- Cover that closes the open shoulder end of a robot's arm, over the joint's screws.
- Datum: the joint's axis and a cast, unmachined ledge round it.
- The ledge runs from 272 to 300 mm diameter. Outside it a cast wall rises.
- On the axis a hexagon spacer, 17 mm across flats, ends 150 mm above the ledge, with an M10 thread in its end. This is the only fixing.
- It swings with the arm and carries no load beyond knocks.
- Dusty hall; it is removed to reach the joint's screws.
- 300 needed each year.

A round, deep, thin shell at 300 a year is a spinning job: one former, and no pair of press tools. I use 2 mm DC01, which stretches well, and powder-coat it.

The outside diameter of 286 mm runs down the middle of the ledge. It overlaps the opening by 7 mm all round and clears the cast wall by the same. The flat top rests on the spacer at 150 mm and has one 11 mm hole for the M10 screw.

The rim stops 1 mm above the ledge. The ledge is as cast, and a rim that touched its high spots would tilt the cap before the screw was tight. A 70 mm inside radius joins top and side, so the sheet flows over the former gradually.

The model, in OpenSCAD:

```openscad
// Hub cap.

$fn = 240;

CLEAR_10 = 11;
HUB_CAP = 286;
HUB_CAP_H = 152;
HUB_CAP_T = 2;
HUB_CAP_ROUND = 70;  // inside radius
HUB_CAP_RIM = 1;  // the rim stands clear of the cast ledge

// Points on an arc about c, from angle a to angle b.
function arc(c, r, a, b, n = $fn / 4) =
    [for (i = [0 : n]) let (w = a + (b - a) * i / n) c + r * [cos(w), sin(w)]];

// The section of the bent sheet, from the bolt hole out to the rim.
module section() {
    bend = HUB_CAP_ROUND + HUB_CAP_T;
    centre = [HUB_CAP / 2 - bend, HUB_CAP_H - bend];

    polygon(concat(
        [[CLEAR_10 / 2, HUB_CAP_H]],
        arc(centre, bend, 90, 0),
        [[HUB_CAP / 2, HUB_CAP_RIM], [HUB_CAP / 2 - HUB_CAP_T, HUB_CAP_RIM]],
        arc(centre, HUB_CAP_ROUND, 0, 90),
        [[CLEAR_10 / 2, HUB_CAP_H - HUB_CAP_T]]
    ));
}

module cap() {
    rotate_extrude() section();
}

cap();
```
